A thermal switch must sense the radiant heat of a resistor's lowest windings. This part holds it beside an upright steel carrier.

Datum: the carrier's inner face and the midpoint between its two rivet holes.
- Rivets: 4 mm, ±12 mm in height.
- Carrier: its edge lies 12 mm from the rivets toward the wall.
- Switch: axis 29 mm from the rivets toward the wall. Its flange seats from the carrier side on a face 11.8 mm inward of the datum face.
- Switch body: 16 mm cap, 4 mm high, which must look bare at the windings. M3 screws ±12 mm in height come from the carrier side.
- The wall is 72 mm from the rivets.
- Live metal begins 16.8 mm inward of the datum face, from about 5 mm beyond the rivets on the side away from the wall; keep 8 mm clear.
- The switch opens at 120 °C; the part should help to warm it.
- 1,500 a year.

The two seats are parallel but 11.8 mm apart, so the bracket is a strip folded to a step. It is 1.5 mm galvanised steel, 40 mm wide, punched and tapped before folding. Steel conducts the heat it catches to the switch.

The foot lies flat on the carrier, with two 4.1 mm rivet holes. The step comes 13 mm beyond them, just past the carrier's edge, so the live metal beyond the rivets faces the low foot, not the raised plate. The plate ends 42 mm from the rivets toward the wall, which leaves 30 mm to the wall.

The switch's cap passes through a 16.5 mm hole and stands 2.5 mm proud, bare to the windings. The two M3 holes are tapped in the plate, so no loose nuts are needed on the hot side.

The part in FreeCAD (millimetres):

```python
"""Switch bracket.

x = 0 is the middle of the resistor and y = 0 the wall; the brief's datum lies at
x = -152.8, y = -72, z = 0. From there +x runs inward, +y toward the wall and +z up.
"""

import FreeCAD as App
import Part
from FreeCAD import Vector

SHEET = 1.5
DEPTH = 180
RIVET_HOLE = 4.1
STAGGER = 36
TUBE_L = 280
CAP_SINK = 6
SPRING_L = 12
NUT_H = {5: 4.7, 6: 5.2}
WASHER_T = 1.6
CAP_SEAT_X = TUBE_L / 2 - CAP_SINK
CARRIER_X = CAP_SEAT_X + WASHER_T + SPRING_L + NUT_H[6]
SWITCH_X = -141
SWITCH_Y = -43
SWITCH_D = 16
SWITCH_SPAN = 24
BRACKET_W, BRACKET_HOLE, BRACKET_Y = 40, SWITCH_D + 0.5, (-80, -59, -30)  # y: foot's end, step, free end
MID_Y = -DEPTH / 2
ROD_Y = (MID_Y - STAGGER / 2, MID_Y + STAGGER / 2)


def spaced(count, pitch):
    return [(i - (count - 1) / 2) * pitch for i in range(count)]


def fillet_corners(shape, corners, radius):
    """Round the upright edges that stand at the given corners of the section."""
    edges = [e for e in shape.Edges
             if any(e.CenterOfMass.isEqual(Vector(x, y, 0), 1e-4) for x, y in corners)]
    return shape.makeFillet(radius, edges)


foot, plate = SHEET / 2 - CARRIER_X, SWITCH_X + SHEET / 2
start, step, end = BRACKET_Y

# Section of a folded sheet about its middle line; the inside radius is one thickness.
h = SHEET / 2
inside = [(foot + h, step - h), (plate - h, step + h)]
outside = [(foot - h, step + h), (plate + h, step - h)]
points = [
    (foot - h, start), (foot + h, start), inside[0], outside[1],
    (plate + h, end), (plate - h, end), inside[1], outside[0],
]
outline = Part.makePolygon([Vector(x, y, -BRACKET_W / 2) for x, y in points + points[:1]])
bracket = Part.Face(outline).extrude(Vector(0, 0, BRACKET_W))
bracket = fillet_corners(bracket, inside, SHEET)
bracket = fillet_corners(bracket, outside, 2 * SHEET)

holes = [(SWITCH_Y, 0, BRACKET_HOLE)]
for y, d in ((ROD_Y[1], RIVET_HOLE), (SWITCH_Y, 3)):
    holes += [(y, z, d) for z in spaced(2, SWITCH_SPAN)]
for y, z, d in holes:
    bracket = bracket.cut(Part.makeCylinder(d / 2, CARRIER_X + 1, Vector(0, y, z), Vector(-1, 0, 0)))

result = bracket
Part.show(result)
```
